At each corner of a pallet shuttle, something must hold the end of the side cover and take a towing eye when the shuttle is dead. It stands across the lane, against a side plate whose inner face is 437.5 mm from the centreline and which has a slot between heights 126 and 140 above the rail. The cover's M5 screws sit at y = 370, heights 100 and 135, and the M10 eye between them at 117.5; the eye may be pulled lengthwise with 1.3 kN. A plug 27 across must pass at y = 397, height 116. A stop button at y = 397, height 52 needs a free radius of 40. The underside of the cover's top lies at 148.1, and a lifting bar moves inside y = 350. 800 pieces a year.

Towing sets the thickness. The pull acts 67.5 from the weld, so the moment is 1.3 kN x 67.5 = 88 N m. On a section 56 high and 9.53 thick that gives 88,000/849 = 104 MPa, well within S355. The same thickness gives the M10 thread nearly a full diameter of grip without a nut.

The lower edge is at 92, exactly where the stop button's free radius ends, and the top edge meets the cover. The inner edge at y = 358 stays 8 clear of the lifting bar. A 30 hole passes the plug.

One tab, 6 long, fits the side plate's slot and sets the height for welding. The blank is flat and symmetrical through its thickness, so it can be turned over for the opposite corners. It is laser-cut, then drilled and tapped in a jig.

The model, in build123d:

```python
"""Corner post, drawn flat: x is the brief's y, counted from the centreline, y is the height above the rail, and z the thickness."""

from build123d import *

SKIN = 1.9
PLATE = 9.53
HEIGHT = 150
STOP_Y = 397
RELEASE_Z, RELEASE_HOLE, TOW_AT = 116, 30, (370, 117.5)  # for rescue: brake release socket, and M10 thread for a towing eye
RETURN_SCREWS = ((370, 100), (370, 135))
SIDE_Y = 447
SIDE_IN = SIDE_Y - PLATE
COVER_Z = HEIGHT - SKIN
POST_Y = 358
POST_Z = 92
TAB_L = 6
POST_TAB_Z = (126, 140)


def slab(x0, x1, y0, y1, radius=0, mode=Mode.ADD):
    """A rectangle between its edges, in the open sketch."""
    with Locations(((x0 + x1) / 2, (y0 + y1) / 2)):
        if radius:
            RectangleRounded(abs(x1 - x0), abs(y1 - y0), radius, mode=mode)
        else:
            Rectangle(abs(x1 - x0), abs(y1 - y0), mode=mode)


def bores(points, diameter, at=(0, 0)):
    """Round holes in the open sketch."""
    with Locations(*[(at[0] + x, at[1] + y) for x, y in points]):
        Circle(diameter / 2, mode=Mode.SUBTRACT)


with BuildPart() as post:
    with BuildSketch():
        slab(POST_Y, SIDE_IN, POST_Z, COVER_Z)
        slab(SIDE_IN, SIDE_IN + TAB_L, *POST_TAB_Z)
        bores(RETURN_SCREWS, 5)
        bores([TOW_AT], 10)
        bores([(STOP_Y, RELEASE_Z)], RELEASE_HOLE)
    extrude(amount=PLATE)

result = post.part
```
